Upper half of a small four-rotor camera drone's body; it also forms the duct intakes. 100,000 a year. Millimetres; x aft, z up from the floor.
- Lower half: meets it at z 23, in the ducts at z 20.5. Screws 1.4 × 4 come up from seats at z 19.6, at (0, ±30), (0, ±56.5), (±59.5, ±20.3), and 36.4 from each rotor, straight outboard and 13° inboard of fore or aft. Sockets for 1.4 pegs lie 37.2 from each rotor, 45° outboard of fore or aft.
- Rotors: at (±39, ±52), 63.4 across.
- Camera: 20.8 wide, on 5.2 trunnions at x -69.5, z 28.5, ending at y ±12.5. It drops into the lower half first, where two tongues, 7.8 wide and up to z 28.5, carry the trunnions from below.
- On the crown: panel 36 × 21 × 1.1 at x -31.3; button 10.6 across at x 1.7. Five light rods, 1.5 across and 3.2 apart, end under the panel at x -20.4.
- Guard pegs, 2.08 over their ribs: (0, ±51.5), (0, ±64.5). Beside each rim screw, a clip on the guard hooks 0.8 under this part's outer edge.
- Electronics reach z 42; a heat sink behind the camera needs air.
- 4 N on a guard; 50 g parcel shock; 35 °C.

This is a large visible skin with many small interfaces, so it is injection moulded in ABS, with 1.1 mm walls and about 1° of draft. It parts at the seam, and in each duct at the edge of a skirt that reaches z 20.5. The cheeks beside the nose slot miss the even wall: their front edges and tops are solid, up to 3.8 mm thick, and would sink and slow the cycle. Before the mould is cut, their cores must run on forward to 1.1 mm inside the bevel, and upward until they are only 1 mm wide. The tops above them still stay solid, up to about 2.8 mm thick: a fine texture on the skin must hide the sink that is left, and the cycle must allow for it. The model below still has the shorter cores, and no texture.

The ducts open from a 66 mm bore, 1.3 mm clear of the blade tips. Their rounded lips are 6.3 mm wide outboard and narrow to 2.9 mm beside the wing.

The eight inner screws enter 3.4 mm bosses and the rim screws 3.2 mm ones, all with 1.1 mm pilots. The bosses start at z 20.6, so a 4 mm screw enters them by 3 mm. Its last 1.1 mm is a point, which leaves 1.9 mm of full thread. That is enough: the parcel shock on the whole 150-gram drone is 0.15 × 50 × 9.81 = 74 N, far above a guard's 4 N, and even on one screw it shears the ABS round it (π × 1.4 × 1.9 = 8.4 mm²) at only 8.8 MPa, where ABS bears some 25 MPa.

The nose slot is 22 mm wide, 0.6 mm clear of the head on each side. The trunnion seats are open below, so the shell closes over a camera already in place. Three slots behind it, 4 mm wide at the seam, admit air.

A collar down to z 38.5 guides the button. The guard's ribs crush into 2.0 mm holes. The long creases at the wing roots have a 0.5 mm radius.

CAD program (build123d, mm):

```python
"""Upper shell."""

import math
from functools import cache
from build123d import *

ROTOR_X, ROTOR_Y = 39, 52
BORE_R, DUCT_R = 33, 40.3
CREST = 25.7                    # top of the duct lips
SEAM = 23                       # upper shell on lower frame, outside
BORE_SEAM = 20.5                # the same seam inside the ducts
KEEL = 17.3                     # underside of the lower frame
LIP_WIDE, LIP_NARROW, LIP_WIDEST_AT = 6.3, 2.9, 50     # the bell mouth is widest outboard and steep beside the wing
NOTCH_R = 4                     # blend between two ducts
RING_LEAVES_AT = -33            # from here the ring runs straight into the fuselage
ROOT_BLEND = 2                  # and is blended into its side
WING_RISE, WING_BLEND = 3, 3
WALL = 1.1
DRAFT = 1
SHUT_OFF = 3                    # lean of a window's edges, where the halves of the mould shut on each other
CORNER_R = 0.5                  # inside corners of the shells, at walls, ribs and bosses
GAP = 0.1                       # between mouldings that must not bear on each other
SLIDING = 0.25                  # play of moulded pieces that move
FIRST_STATION, STATION = -91, 13
BACK = [(13.6, 13.2, 29.0, 12.0, 35.0, 36.2), (16.0, 15.5, 31.5, 13.0, 41.3, 42.6), (18.2, 17.3, 33.8, 13.0, 45.7, 47.0),
        (19.2, 18.1, 35.5, 13.1, 48.0, 49.3), (18.5, 17.8, 37.0, 13.3, 48.8, 50.1), (19.6, 18.4, 37.5, 13.4, 48.7, 50.0),
        (20.3, 18.7, 37.7, 13.3, 48.4, 49.6), (20.4, 18.7, 37.8, 13.2, 47.8, 48.9), (20.3, 18.6, 37.6, 13.0, 47.0, 48.0),
        (19.6, 18.2, 37.2, 12.8, 46.0, 46.9), (18.5, 17.7, 36.8, 12.6, 44.6, 45.5), (18.9, 17.2, 36.3, 12.4, 43.0, 43.8),
        (17.8, 16.1, 35.7, 12.1, 41.2, 42.0), (15.2, 14.4, 35.0, 11.6, 39.2, 39.9), (12.0, 11.6, 33.5, 9.6, 37.0, 37.6)]
NOSE = [(-71, KEEL - 0.5), (-76.6, 18.9), (-79.3, SEAM - 1), (-79.3, SEAM + 1), (-79.1, 33), (-78.6, 38), (-77, 41.2), (-73.5, 44), (-60, 52)]      # the cheeks from the side
CHEEK_LAND = 12.8               # the cheeks' front edge is bevelled outside this half width
TAIL_ABOVE = [(SEAM, 77.8, 13.6), (34, 76.7, 13.4), (35.8, 75.9, 13), (44, 69.4, 9)]
TAIL_BELOW = [(-1, 65, 8), (4, 71.6, 10.5), (10, 75.2, 12.4), (16.5, 77, 13.2), (SEAM, 77.8, 13.6)]
TAIL_BULGE = 2.2
SLOT_X, SLOT_HALF, SLOT_R = -52.3, 11, 3           # the camera's slot between the cheeks
PANEL_X, PANEL_SIZE, PANEL_R, PANEL_T = -31.3, (36, 21), 3.5, 1.1
PANEL_LEDGE = (0.7, 0.3)        # sunk border round the panel: wide, deep
PANEL_LUG, LUG_FOOT, LUG_ROOM = (PANEL_T, 2.6), 46.9, 48           # carries the panel's gate, inside the shell: its size, z of its foot and of the roof over the gate
LAMP_X, LAMP_PITCH, LAMPS = -20.4, 3.2, 5
GUIDE_D = 1.5
GUIDE_PLAY = 0.4                # of the outer rods in their holes; the middle one places the guide
BUTTON_X = 1.7
BUTTON_D = 10.6
BUTTON_TOP = 48.8
COLLAR_Z, CATCH_Z = 38.5, 40    # foot of the button's guide, and top of the two notches in it
COLLAR_RELIEF = (2.4, 47.4)     # slot in the guide for the stub of the button's gate, too narrow for a barb: wide, z of its top
BUTTON_LEG = (3, 46)
BADGE_X, BADGE_SIZE, BADGE_R = 64.8, (10.4, 15), 2.6
BADGE_GROOVE = (0.5, 0.3)       # wide, deep
POSTS_Y = (51.5, 64.5)
PEG_D = 1.9
PEG_HOLE = 2
CLIPS = (90, -13)
PIVOT = (-69.5, 0, 28.5)
TRUNNION_D = 5.2
TRUNNION_END = 12.5
TONGUE_W = 8
INLET_W, INLET_Z, INLETS_Y = 4, (20, 42.5), (-5.2, 0, 5.2)
SCREW_L = 4
PILOT_D = 1.1
BOSS_D = 3.4
SHELL_SCREWS = [(x, side * y) for x, y in ((0, 30), (0, 56.5), (-59.5, 20.3), (59.5, 20.3)) for side in (-1, 1)]
SHELL_SEAT = 19.6
RIM_SCREW_R, RIM_BOSS_D = 36.4, 3.2                # one more screw through the ring behind each of the guard's clips
RIM_PEG = (37.2, 45, 1.4)       # radius, angle, diameter


def polar(r, angle, centre=(0, 0)):
    return centre[0] + r * math.cos(math.radians(angle)), centre[1] + r * math.sin(math.radians(angle))


def ease(t):
    t = min(max(t, 0), 1)
    return t * t * (3 - 2 * t)


def pin(x, y, d, z0, z1, draft=DRAFT):
    """A round boss or core pin, d across at z0, that tapers toward z1."""
    plane, length = Plane((x, y, z0), z_dir=(0, 0, z1 - z0)), abs(z1 - z0)
    if not draft:
        return Solid.make_cylinder(d / 2, length, plane)
    return Solid.make_cone(d / 2, d / 2 - length * math.tan(math.radians(draft)), length, plane)


def pad(x, y, size, z0, z1, draft=DRAFT, r=0):
    """A rib, pad or pocket of that size at z0, that tapers toward z1."""
    with BuildPart() as block:
        with BuildSketch(Plane((x, y, z0))):
            RectangleRounded(*size, r) if r else Rectangle(*size)
        extrude(amount=z1 - z0, taper=draft)
    return block.part


def across(points, y0=-30, y1=30):
    """The side outline (x, z), from y0 to y1."""
    return Solid.extrude(Face(Wire.make_polygon([(x, y0, z) for x, z in points])), (0, y1 - y0, 0))


def corners_of(solid, valleys):
    """The edges at which its faces turn by more than 40 degrees: the valleys, or else the ridges."""
    sides = {}
    for face in solid.faces():
        for edge in face.edges():
            sides.setdefault(edge, []).append(face.normal_at(edge @ 0.5))
    turns = {edge: normals for edge, normals in sides.items() if normals[0].get_angle(normals[-1]) > 40}
    return [edge for edge, (a, b) in turns.items() if solid.is_inside(edge @ 0.5 + (a - b).normalized() * 0.05) == valleys]


def blended(hollow, rim, seats=()):
    """The hollow of a shell that is open at the height rim, with its ridges rounded: walls, ribs and bosses then meet in a radius.
    At the heights seats, where a square-edged piece lies on the ribs, their tops run flat up to the wall."""
    hollow = hollow.solid()
    on_seat = lambda edge: any(all(abs((edge @ end).Z - z) < GAP for end in (0, 1)) for z in seats)
    return hollow.fillet(CORNER_R, [edge for edge in corners_of(hollow, False) if abs((edge @ 0.5).Z - rim) > GAP and not on_seat(edge)])


def both_sides(shape):
    return [shape, shape.mirror(Plane.XZ)]


def four_corners(shape):
    return both_sides(shape) + both_sides(shape.mirror(Plane.YZ))


def section(x, corners, blends, wall, side):
    """Half a fuselage outline (y, z) from the seam to the middle, set in by wall, blended at its two corners and mirrored."""
    points = [Vector(x, y, z) for y, z in corners]
    ways = [(b - a).normalized() for a, b in zip(points, points[1:])]
    inward = [Vector(0, -w.Z, w.Y) * side for w in ways]
    foot, first, second, middle = (points[0] + inward[0] * wall,
                                   *(p + (m + n) * (wall / (1 + m.dot(n))) for p, m, n in zip(points[1:3], inward, inward[1:])),
                                   points[3] - Vector(0, 0, wall * side))
    foot -= ways[0] * ((foot.Z - SEAM + side) / ways[0].Z)
    half = [(foot, first - ways[0] * blends[0]), (first - ways[0] * blends[0], first, first + ways[1] * blends[0]),
            (first + ways[1] * blends[0], second - ways[1] * blends[1]), (second - ways[1] * blends[1], second, second + ways[2] * blends[1])]
    other = [[Vector(p.X, -p.Y, p.Z) for p in reversed(run)] for run in reversed(half)]
    runs = [*half, (half[-1][-1], middle, other[0][0]), *other, (other[-1][-1], foot)]
    return Wire([Edge.make_line(*run) if len(run) == 2 else Edge.make_bezier(*run) for run in runs])


@cache
def back(wall=0.0):
    """The fuselage above the seam, before nose and tail are shaped."""
    wires = []
    for k, (half, shoulder_y, shoulder_z, crease_y, crease_z, crown) in enumerate(BACK):
        corners = [(half, SEAM), (shoulder_y, shoulder_z), (crease_y, crease_z), (0, 2 * crown - crease_z)]
        wires.append(section(FIRST_STATION + k * STATION, corners, (min(0.3 * (crease_z - shoulder_z), 3), 0.7 - 0.25 * wall), wall, 1))
    return Solid.make_loft(wires)


@cache
def above_crown(drop):
    """All that lies above the crown of the back, lowered by drop."""
    wires, reach = [], 20
    for k, (*_, crease_y, crease_z, crown) in enumerate(BACK):
        x, fall = FIRST_STATION + k * STATION, (crown - crease_z) * (reach / crease_y) ** 2
        left, right = (Vector(x, y, crown - drop - fall) for y in (-reach, reach))
        wires.append(Wire([Edge.make_bezier(left, (x, 0, crown - drop + fall), right),
                           *Wire.make_polygon([right, (x, reach, 58), (x, -reach, 58), left], close=False).edges()]))
    return Solid.make_loft(wires)


@cache
def ahead_of_nose():
    """What is cut away in front of the cheeks."""
    def outline(y, shift):
        edge = [Vector(x + shift, y, z) for x, z in NOSE]
        return Wire([Edge.make_spline(edge[:3]), Edge.make_line(*edge[2:4]),
                     Edge.make_spline(edge[3:], [Vector(0.02, 0, 1), edge[-1] - edge[-2]]),
                     *Wire.make_polygon([edge[-1], (-100, y, edge[-1].Z), (-100, y, edge[0].Z), edge[0]], close=False).edges()])
    return Solid.make_loft([outline(-CHEEK_LAND - 8, 9), outline(-CHEEK_LAND, 0), outline(CHEEK_LAND, 0), outline(CHEEK_LAND + 8, 9)], ruled=True)


def tail_outline(z, x, half, wall):
    """All that lies ahead of the tail at one height: a convex face, blended into the sides."""
    tip, corner = x - wall, x - wall - TAIL_BULGE
    half -= 0.4 * wall
    blend = [(corner, half), (corner - 0.4, half + 1.2), (corner - 1.6, half + 1.9), (corner - 14, half + 8)]
    left, right = ([Vector(u, side * v, z) for u, v in blend] for side in (-1, 1))
    return Wire([Edge.make_three_point_arc(left[0], (tip, 0, z), right[0]), Edge.make_bezier(*right[:3]),
                 *Wire.make_polygon([right[2], right[3], (right[3].X, 30, z), (-100, 30, z), (-100, -30, z), (left[3].X, -30, z), left[3], left[2]], close=False).edges(),
                 Edge.make_bezier(*left[2::-1])])


@cache
def before_tail(above, wall=0.0):
    if above:
        levels = [*TAIL_ABOVE, (56, TAIL_ABOVE[-1][1] - 10, TAIL_ABOVE[-1][2] - 1)]
        return Solid.make_loft([tail_outline(z - 0.4 * wall * bool(k), x, half, wall) for k, (z, x, half) in enumerate(levels)], ruled=True)
    return Solid.make_loft([tail_outline(z, x, half, wall * (1 + 0.6 * ease(1 - z / 10))) for z, x, half in TAIL_BELOW])


def deck_height(x, y):
    """Top of the wing and the duct lips: it swells toward the fuselage and blends into its side."""
    out, root = ease(abs(x) / ROTOR_X), ease((abs(x) - ROTOR_X) / 26)
    side = BACK[7][0] + (BACK[10][0] - BACK[7][0]) * out
    swell = WING_RISE * ease((58 - y) / 42) * (1 - 0.65 * out - 0.3 * root)
    blend = WING_BLEND * (1 - 0.5 * out - 0.22 * root) * 2.4 / (1 + 1.4 * math.exp(min((y - side) / 1.9, 30)))
    return CREST - 0.4 * ease((y - 50) / 18) * ease(1 - abs(x) / 14) + swell + blend


@cache
def under_deck(wall=0.0):
    """All that lies under the bell mouth and the deck round the rear right rotor."""
    def cut(angle):
        lip = LIP_NARROW + (LIP_WIDE - LIP_NARROW) * (1 + math.cos(math.radians(angle - LIP_WIDEST_AT))) / 2 - 0.7 * wall
        throat, low, points = BORE_R + wall, BORE_SEAM - 0.5, []
        steps = [(lip * (0.12 * s + 0.88 * s * s), 1 - (1 - s) ** 1.8) for s in (k / 7 for k in range(8))]
        steps += [(lip + (22 - lip) * (k / 12) ** 1.1, 1) for k in range(1, 13)]
        for out, rise in steps:
            x, y = polar(throat + out, angle, (ROTOR_X, ROTOR_Y))
            points.append(Vector(x, y, low + (deck_height(x, y + 0.6 * wall) - wall - low) * rise))
        feet = [Vector(p.X, p.Y, low - 1) for p in (points[-1], points[0])]
        return Wire([Edge.make_spline(points, parameters=list(range(len(points)))), *Wire.make_polygon([points[-1], *feet, points[0]], close=False).edges()])
    return [Solid.make_loft([cut(start + 4.5 * k) for k in range(41)]) for start in (-90, 90)]


def ring_outline(z, inset, inboard, run_out=1):
    """Plan of the rear right duct with its share of the wing."""
    centre, r = (ROTOR_X, ROTOR_Y), DUCT_R - inset
    meet = math.degrees(math.acos(-ROTOR_X / (DUCT_R + NOTCH_R)))
    notch = polar(DUCT_R + NOTCH_R, meet, centre)
    leave = polar(r, RING_LEAVES_AT, centre)
    root_y = BACK[12][0] + ROOT_BLEND - 0.4
    hollow = (ROTOR_X + (DUCT_R + ROOT_BLEND - (root_y - ROTOR_Y) * math.sin(math.radians(RING_LEAVES_AT))) / math.cos(math.radians(RING_LEAVES_AT)), root_y)
    blend = [polar(ROOT_BLEND + inset, 180 + RING_LEAVES_AT + turn, hollow) for turn in (0, 40, 80)]
    at = lambda p: Vector(*p, z)
    return Wire([Edge.make_three_point_arc(*(at(polar(NOTCH_R + inset, a, notch)) for a in (-90, (meet - 270) / 2, meet - 180))),
                 Edge.make_three_point_arc(*(at(polar(r, a, centre)) for a in (meet, 45, RING_LEAVES_AT))),
                 Edge.make_line(at(leave), at(blend[0])), Edge.make_three_point_arc(*map(at, blend)),
                 *Wire.make_polygon([at(blend[2]), at((blend[2][0] + run_out * (blend[2][1] - inboard), inboard)), at((0, inboard)),
                                     at((0, notch[1] - NOTCH_R - inset))], close=False).edges()])


@cache
def deck(wall=0.0):
    """One quarter of the upper deck, down to the seam in the bore."""
    edge = [(SEAM, 0), (24.3, 0.03), (25.1, 0.5), (25.9, 1.3), (34, 5)]
    inboard = 13.8 - wall
    plan = Solid.make_loft([ring_outline(z - 0.45 * wall * bool(k), inset + wall * (1 - 0.1 * k), inboard) for k, (z, inset) in enumerate(edge)], ruled=True)
    plan = plan.fuse(pin(ROTOR_X, ROTOR_Y, 2 * (BORE_R + 3.4 + wall / 2), BORE_SEAM, SEAM, 0))
    first, second = (plan & half for half in under_deck(wall))
    return first.fuse(second)


@cache
def camera_slot(grow=0.0, z=56):
    """The slot between the cheeks, from the seam to z; it widens away from the seam."""
    return pad(SLOT_X - 25, 0, (50 + 2 * grow, 2 * (SLOT_HALF + grow)), SEAM, z, -DRAFT, SLOT_R + grow)


@cache
def upper_skin():
    with BuildPart() as skin:
        add(back())
        add(before_tail(True), mode=Mode.INTERSECT)
        add([ahead_of_nose(), camera_slot()], mode=Mode.SUBTRACT)
        add(four_corners(deck()))
        # The long creases where wings and ducts leave the fuselage
        fillet([edge for edge in corners_of(skin.part.solid(), True) if edge.length > ROTOR_X / 2], CORNER_R)
    return skin.part


@cache
def back_room(wall=WALL):
    """The hollow of the fuselage above the seam; the cheeks are cored only where they are thick enough."""
    front, bulkhead = NOSE[2][0] + 3.8 + wall, SLOT_X + WALL + 1
    with BuildPart() as room:
        add(back(wall))
        add(before_tail(True, wall), mode=Mode.INTERSECT)
        add(across([(front, SEAM), (front + 0.4, 37 - wall), (bulkhead, 44.5 - wall), (bulkhead + 0.3, 55), (90, 55), (90, SEAM)]), mode=Mode.INTERSECT)
        add(camera_slot(wall), mode=Mode.SUBTRACT)
        under_panel = pad(PANEL_X - 5, 0, (PANEL_SIZE[0] + 10 + 2 * wall, 36), 45, 56, -DRAFT) & above_crown(PANEL_T + wall)
        add(under_panel, mode=Mode.SUBTRACT)
    return room.part


def trunnion_seats():
    return Solid.make_cylinder(TRUNNION_D / 2 + GAP, 2 * (TRUNNION_END + 0.3), Plane((PIVOT[0], -TRUNNION_END - 0.3, PIVOT[2]), z_dir=(0, 1, 0)))


def tongue_notches():
    """Where the lower frame's tongues close the two trunnion seats."""
    half, lean = TONGUE_W / 2 + GAP, 0.2
    return across([(PIVOT[0] - half, SEAM), (PIVOT[0] + half, SEAM), (PIVOT[0] + half - lean, PIVOT[2]), (PIVOT[0] - half + lean, PIVOT[2])],
                  -TRUNNION_END - 0.3, TRUNNION_END + 0.3).fuse(trunnion_seats())


def button_hole():
    return pin(BUTTON_X, 0, BUTTON_D + 2 * SLIDING, BUTTON_TOP + 1.5, COLLAR_Z, -0.5)


def round_ducts(r, *angles):
    """The places at that radius and those angles about the rear right rotor, and their like at the other three."""
    return [(a * x, b * y) for x, y in (polar(r, angle, (ROTOR_X, ROTOR_Y)) for angle in angles) for a in (-1, 1) for b in (-1, 1)]


RIM_PEGS, RIM_SCREWS = round_ducts(*RIM_PEG[:2]), round_ducts(RIM_SCREW_R, *CLIPS)


def at_rim_screws(shape):
    """The shape at both rim screws of the rear right duct; its x points away from the rotor."""
    return [Pos(ROTOR_X, ROTOR_Y) * Rot(0, 0, angle) * Pos(RIM_SCREW_R, 0) * shape for angle in CLIPS]


def upper_rim_bosses():
    """Each is tied to the duct's skirt, and ends in the wall of the lip."""
    foot = SHELL_SEAT + 1
    boss = pin(0, 0, RIM_BOSS_D, foot, CREST + 1, -0.5).fuse(pad(-1.5, 0, (2, 1.8), foot, CREST + 1, -0.5))
    within = deck(WALL / 2).fuse(pin(ROTOR_X, ROTOR_Y, 2 * DUCT_R - 3, foot - 1, SEAM, 0) - pin(ROTOR_X, ROTOR_Y, 2 * BORE_R + 5, foot - 2, SEAM + 1, 0))
    return [copy for solid in at_rim_screws(boss) for copy in four_corners(solid & within)]


def air_slots():
    return [pad(SLOT_X + WALL / 2, y, (WALL + 3.4, INLET_W), SEAM, INLET_Z[1], SHUT_OFF) for y in INLETS_Y]


PANEL_END = PANEL_X + PANEL_SIZE[0] / 2


def lug_room():
    """Under the rim of the panel's recess, where the stub of the panel's gate stands free."""
    return pad(PANEL_END, 0, (4, PANEL_LUG[1] + 1.4), LUG_FOOT - 1, LUG_ROOM)


posts = [(0, side * y) for y in POSTS_Y for side in (-1, 1)]
collar = pin(BUTTON_X, 0, BUTTON_D + 2 * SLIDING + 2.1, COLLAR_Z, 52, -0.5)        # guides the button
with BuildPart() as shell:
    add(upper_skin())
    add(blended(back_room() - collar, SEAM).fuse(*four_corners(deck(WALL))), mode=Mode.SUBTRACT)
    # Screw bosses, sockets for the guards' posts and pointed pegs in the rims
    add([pin(x, y, BOSS_D, SHELL_SEAT + 1, deck_height(x, abs(y) + 1) - 0.7, -DRAFT) for x, y in SHELL_SCREWS])
    add(upper_rim_bosses())
    add([pin(x, y, PEG_D + 2, SEAM, CREST - 0.9, -DRAFT) for x, y in posts])
    add([pin(x, y, RIM_PEG[2], SEAM - 1, CREST - 1, -DRAFT).fuse(pin(x, y, RIM_PEG[2], SEAM - 1, SEAM - 1.5, 30)) for x, y in RIM_PEGS])
    add([pin(x, y, PILOT_D, SHELL_SEAT + 1, deck_height(x, abs(y) + 1) - WALL - 0.1, 0.5) for x, y in SHELL_SCREWS]
        + [pin(x, y, PILOT_D, SHELL_SEAT + 1, SHELL_SEAT + SCREW_L + 0.5, 0.5) for x, y in RIM_SCREWS]
        + [pin(x, y, PEG_HOLE, SEAM - 1, CREST + 1, 0) for x, y in posts], mode=Mode.SUBTRACT)
    add([button_hole(), tongue_notches(), *air_slots()], mode=Mode.SUBTRACT)
    add([pad(BUTTON_X, 0, (BUTTON_LEG[0] + 2 * GAP, BUTTON_D + 4), COLLAR_Z, CATCH_Z),
         pad(BUTTON_X - BUTTON_D / 2 - 0.8, 0, (3, COLLAR_RELIEF[0]), COLLAR_Z, COLLAR_RELIEF[1], 0.5)], mode=Mode.SUBTRACT)
    # Recess for the panel, with its border, the window for its lug and the ways for the status lamps' light
    for margin, depth in ((GAP, PANEL_T), PANEL_LEDGE):
        add(pad(PANEL_X, 0, [v + 2 * margin for v in PANEL_SIZE], 46, 53, -DRAFT, PANEL_R + margin) & above_crown(depth), mode=Mode.SUBTRACT)
    window = (PANEL_LUG[0] + GAP + SLIDING, PANEL_LUG[1] + 2 * SLIDING)
    add([pad(PANEL_END + GAP - window[0] / 2, 0, window, 46, 53, -DRAFT), lug_room()], mode=Mode.SUBTRACT)
    add([pin(LAMP_X, k * LAMP_PITCH, GUIDE_D + (GUIDE_PLAY if k else GAP), 46, 52, 0) for k in range(-(LAMPS // 2), LAMPS // 2 + 1)], mode=Mode.SUBTRACT)
    # The rounded rectangle near the tail
    with BuildSketch(Plane((BADGE_X, 0, 39))) as outline:
        RectangleRounded(*BADGE_SIZE, BADGE_R)
        offset(amount=-BADGE_GROOVE[0], mode=Mode.SUBTRACT)
    add(extrude(amount=6, mode=Mode.PRIVATE) & above_crown(BADGE_GROOVE[1]), mode=Mode.SUBTRACT)

result = shell.part
```
